- A display figure's skirt hangs on a thin pelvis plate. This part ties that plate to one of the two hip posts.
- Datum: the post's axis, vertical, and the plate's top face.
- Post: steel tube, Ø22 mm, permanently joined to this part.
- Plate: aluminium, 1.5 mm thick, lying flat below. It has a Ø29.5 mm hole round the post and two Ø6.6 mm holes, 32 mm in front of and behind the axis.
- M6 × 8 screws come up through those two holes. There is no access for a nut above.
- Load: a skirt of about 1 kg, plus 30 N from a hand at its hem.
- Four pieces a year, used indoors.

The two screws lie in line with the post, so the part is a narrow strip and not a full flange: 84 mm long, 36 mm wide, with round ends. Each screw centre sits 10 mm from the end.

With no access from above, the threads are in the tab. An M6 × 8 screw has 6.5 mm left after the 1.5 mm plate, which passes right through 4 mm of steel. That gives four turns of thread, ample for a load of some 40 N.

S235 welds to the post. The Ø22.3 mm hole leaves 0.3 mm to slide and square the tab in the jig. The plate's own hole is wider than the post, so the plate lies flat on the tab without touching the tube. The tab is laser-cut and tapped, then coated with the frame.

CAD program (FreeCAD, mm):

```python
"""Pelvis tab."""

import FreeCAD as App
import Part
from FreeCAD import Vector

SIDES = (-1, 1)
FLANGE_T = 4
WELD_GAP = 0.3
TAB, TAB_SCREW_Y = (36, 84), 32
CORE_D = 22


def pegs(places, z, diameter, height):
    return [Part.makeCylinder(diameter / 2, height, Vector(x, y, z)) for x, y in places]


def holes(shape, places, z, diameter, height):
    return shape.cut(pegs(places, z, diameter, height))


r = TAB[0] / 2
y = TAB[1] / 2 - r
outline = Part.Wire([
    Part.LineSegment(Vector(r, -y, 0), Vector(r, y, 0)).toShape(),
    Part.Arc(Vector(r, y, 0), Vector(0, y + r, 0), Vector(-r, y, 0)).toShape(),
    Part.LineSegment(Vector(-r, y, 0), Vector(-r, -y, 0)).toShape(),
    Part.Arc(Vector(-r, -y, 0), Vector(0, -y - r, 0), Vector(r, -y, 0)).toShape(),
])
tab = Part.Face(outline).extrude(Vector(0, 0, FLANGE_T))
tab = holes(tab, [(0, 0)], 0, CORE_D + WELD_GAP, FLANGE_T)
tab = holes(tab, [(0, s * TAB_SCREW_Y) for s in SIDES], 0, 6, FLANGE_T)

result = tab
Part.show(result)
```
